Two open air channels on the back of an upright panel need one common lid. With x from the panel's centreline and z from the floor, the first channel is centred at x 110, z 146 and measures 38.4 x 190.4 mm at its rim, with 8 mm corners. The second is centred at x -55.5, z 196 and measures 129.4 x 38.4, with 18 mm corners. Their walls are 1.6 mm thick at the rim. Posts for 2.9 mm screws end level with the rims at x 83 and 137, z 80 and 210, and at x -100 and -10, z 169 and 223. Behind the rims 11.5 mm is free, shared with leads and hoses. Air at up to 15 kPa below the room flows inside, dusty in the first channel and filtered in the second, and mains wiring lies near. The yearly number is 60,000.

Suction holds this lid down, so it needs stiffness and a tight edge more than strength. A flat plate of 2.5 mm spanning 38 mm sees 0.75 x 0.015 x 38² / 2.5² = 2.6 MPa, so no ribs are needed and most of the space behind stays free for leads. ABS V0 suits the mains wiring nearby.

The plate overlaps the channels' openings by 2.8 mm. Inside that, a 1.6 mm thick tongue goes 2.5 mm into each channel with about 0.3 mm of play. Air that leaks in has to turn round it, and the tongue places the lid before the screws go in. I leave out a gasket: a small leak costs the blower little, though it should be measured.

Eight round ears take the screws. A 12 mm wide strip joins the two fields, so one tool and one handling step make both lids.

The model, in FreeCAD:

```python
"""Duct cover. x and z are measured as in the brief; y runs to the rear, and the channels' rims lie at y = 202."""

import FreeCAD as App
import Part
from FreeCAD import Vector

WALL, DOCK_WALL = 2, 2.5
LARGE = dict(d=2.9, pilot=2.3, free=3.3, boss=6.4, deep=9.5)  # screw for plastics 2.9 x 9.5
CHANNEL_Y = 202
RISER, CROSSOVER = (91, 129, 51, 241), (-120, 9, 177, 215)
DUCT_SCREWS = (*[(x, z) for x in (83, 137) for z in (80, 210)], *[(x, z) for x in (-100, -10) for z in (169, 223)])


def disc(d, x, z):
    return Part.makeCylinder(d / 2, DOCK_WALL, Vector(x, CHANNEL_Y, z), Vector(0, 1, 0))


def rect(x0, x1, z0, z1, y, depth, r=0, grow=0):
    """A block from y to y + depth, grown outward; r rounds its corners."""
    block = Part.makeBox(x1 - x0 + 2 * grow, depth, z1 - z0 + 2 * grow, Vector(x0 - grow, y, z0 - grow))
    if r:
        block = block.makeFillet(r + grow, [e for e in block.Edges if e.BoundBox.YLength > depth / 2])
    return block


def channels(y, depth, grow=0):
    return [rect(*RISER, y, depth, 8, grow), rect(*CROSSOVER, y, depth, 18, grow)]


def lug(x, z):
    """The disc round a screw, its seam turned into the plate."""
    if x > 0:
        turn = 0 if x < RISER[0] else 180
    else:
        turn = -90 if z < CROSSOVER[2] else 90
    shape = disc(12, x, z)
    shape.rotate(Vector(x, CHANNEL_Y, z), Vector(0, 1, 0), turn)
    return shape


plate = channels(CHANNEL_Y, DOCK_WALL, WALL + 1)
plate.append(rect(0, RISER[0] + 2, 204, 216, CHANNEL_Y, DOCK_WALL))
# the bridge between the channels already holds the screw at (83, 210)
plate += [lug(x, z) for x, z in DUCT_SCREWS if (x, z) != (83, 210)]

outer = channels(CHANNEL_Y - 2.5, 2.5, -0.1)
inner = channels(CHANNEL_Y - 2.5, 2.5, -1.7)
lips = [a.cut(b) for a, b in zip(outer, inner)]

cover = plate[0].multiFuse(plate[1:]).removeSplitter()
cover = cover.multiFuse(lips).removeSplitter()
for x, z in DUCT_SCREWS:
    cover = cover.cut(disc(LARGE["free"], x, z))

result = cover
Part.show(result)
```
